A worm tilts the head of a robot's arm. A block at each end carries its bearing; one also takes the motor, the other a cover, and both shall be the same part. Datum: the worm's axis and the block's face toward the worm.

- Bearing: 20 × 42 × 12 mm angular contact, flush with the datum face. The worm's journal reaches up to 23 mm beyond that face.
- Thrust: 6 kN along the worm, outward into either block.
- Two side plates, 58 mm apart, hold the block by M6 screws 24 mm above and below the axis, 7 mm from the datum face.
- Motor: 32 mm spigot, 3 mm long; four M5 screws on 35 × 50 mm.
- Gear case 31 mm above the axis; grease cover 31 mm below, with two M4 screws 18 mm apart, 20 mm from the datum face.
- 50 a year.

Motor and worm must share one axis, so the bearing's seat and the motor's seat belong in one piece and one set-up. I mill the block from 6061-T6 plate and anodise it.

The neighbours give 58 × 62 mm. Along the worm I take 28 mm: 12 mm for the bearing, and 16 mm of solid shoulder behind it. The shoulder carries the 6 kN and is deep enough for the motor's threads.

A 32 mm bore runs through. It clears the journal and centres the motor's spigot. The bearing's seat is 41.98 mm, a light press.

Four M6 threads, two in each side, pass the thrust to the plates at 1.5 kN a screw. They are 12 mm deep and stay more than 4 mm away from the bearing's seat. The M5 threads start from the opposite face and end before they reach them.

The part in CadQuery (millimetres):

```python
"""Worm block. z runs along the worm from the block's inner face."""

import cadquery as cq

PITCH = {3: 0.5, 4: 0.7, 5: 0.8, 6: 1, 8: 1.25, 10: 1.5, 12: 1.75, 16: 2}
CORE = {3: 2.5, 4: 3.3, 5: 4.2, 6: 5, 8: 6.8, 10: 8.5, 12: 10.2, 16: 14}
BEARINGS = {"6002": (15, 32, 9), "6206": (30, 62, 16), "3201": (12, 32, 16), "7201": (12, 32, 10), "7004": (20, 42, 12)}
SEAT_TIGHT = 0.02
LEAD_IN = 0.5
WRIST_IN = 29
BLOCK_IN, BLOCK_T, BLOCK_H, BLOCK_SCREW, FLANGE_SCREWS = 38, 28, 62, (7, 24), (35, 50)
SUMP_SCREWS = (BLOCK_IN + 20, 9)


def facing(at, way, x_dir):
    return cq.Workplane(cq.Plane(origin=at, xDir=x_dir, normal=way))


def tapped(places, d, depth):
    """Blind threads, drilled three pitches deeper."""
    return places.cboreHole(CORE[d], d, depth, depth + 3 * PITCH[d])


def bearing_seat(code):
    return round(BEARINGS[code][1] - SEAT_TIGHT, 2), BEARINGS[code][2]


seat, width = bearing_seat("7004")
part = (
    cq.Workplane("XY")
    .box(2 * WRIST_IN, BLOCK_H, BLOCK_T, centered=(True, True, False))
    .edges("|Z").fillet(1)
    .faces("<Z").workplane(origin=(0, 0, 0)).cboreHole(32, seat, width)
)
for end in ("<Z", ">Z"):
    part = part.faces(end).edges(cq.selectors.RadiusNthSelector(-1)).chamfer(LEAD_IN)

top = facing((0, 0, BLOCK_T), (0, 0, 1), (1, 0, 0))
part = tapped(part.copyWorkplane(top).rarray(*FLANGE_SCREWS, 2, 2), 5, 11)

for k in (-1, 1):
    side = facing((k * WRIST_IN, 0, BLOCK_SCREW[0]), (k, 0, 0), (0, 1, 0))
    part = tapped(part.copyWorkplane(side).pushPoints([(j * BLOCK_SCREW[1], 0) for j in (-1, 1)]), 6, 12)

sump = facing((0, -BLOCK_H / 2, SUMP_SCREWS[0] - BLOCK_IN), (0, -1, 0), (1, 0, 0))
part = tapped(part.copyWorkplane(sump).pushPoints([(k * SUMP_SCREWS[1], 0) for k in (-1, 1)]), 4, 8.5)

result = part
```
